This piece ends the turning of a heavy robot's column. It rides under the column's ring and drives a buffered nose against a stop on the fixed base. Measure from the column's axis and the ring's flat underside. M12 bolts pass up through the ring on a radius of 229 mm, every 20°; the four at 10° and 30° either side of the nose's middle line hold the dog. The housing below the ring has a radius of 203 mm, and the base lies 38 mm under the ring, with 12 mm bolt heads to fit in as well. A bought buffer cap pushes onto the nose. Its pocket is 40 mm wide and 20 mm high, begins at radius 267 mm, ends at 305, and lies flush with the ring's underside. Worst case: 10,000 N m, met at radius 292 mm, from either side. Dusty hall, oil mist. 1,000 a year.

At radius 292 mm the torque becomes 10,000 / 0.292 = 34 kN. The cap's pocket sets the nose at 40 x 20 mm, so a flat 20 mm plate does the whole job and can be laser-cut.

The nose leaves its band at radius 245 mm, 47 mm inside the load. Bending there is 34,200 × 47 / (20 × 40² / 6) = 300 MPa. S355 yields at about 345, too close for a blow; quenched and tempered 42CrMo4 yields at about 750.

The band runs from radius 207 to 245 mm, 4 mm clear of the housing, and 36° to each side, which takes in all four bolts. Spread so wide, the outer bolts see about 13 kN each. Their holes are 13.5 mm, drilled in a jig. All corners are rounded to 4 mm, also where the nose meets the band.

The part in CadQuery (millimetres):

```python
"""Stop dog. The column's axis is z, and the nose points to -y. z = 0 is the dog's underside; its top, at z = 20, meets the ring's underside."""

import math
import cadquery as cq

CLEAR = {3: 3.4, 4: 4.5, 5: 5.5, 6: 6.6, 8: 9, 10: 11, 12: 13.5, 16: 17.5, 20: 22, 24: 26}


def polar(r, angle):
    return r * math.cos(math.radians(angle)), r * math.sin(math.radians(angle))


def circle(r, count, first=0):
    return [polar(r, first + k * 360 / count) for k in range(count)]


TEETH = 18
RING_SPOTS = circle(229, TEETH, 0)
DOG_SPOTS, DOG_T, DOG_R, DOG_NOSE = RING_SPOTS[12:16], 20, (207, 245), (40, 305)


def stop_dog_outline():
    r0, r1 = DOG_R
    x = DOG_NOSE[0] / 2
    y = -math.sqrt(r1**2 - x**2)  # where the nose leaves the outer arc
    return (
        cq.Workplane("XY")
        .moveTo(*polar(r0, 234))
        .threePointArc((0, -r0), polar(r0, 306))
        .lineTo(*polar(r1, 306))
        .threePointArc(polar(r1, 290), (x, y))
        .lineTo(x, -DOG_NOSE[1])
        .lineTo(-x, -DOG_NOSE[1])
        .lineTo(-x, y)
        .threePointArc(polar(r1, 250), polar(r1, 234))
        .close()
    )


result = (
    stop_dog_outline()
    .extrude(DOG_T)
    .edges("|Z")
    .fillet(4)
    .faces(">Z")
    .workplane(origin=(0, 0, DOG_T))
    .pushPoints(DOG_SPOTS)
    .hole(CLEAR[12])
)
```
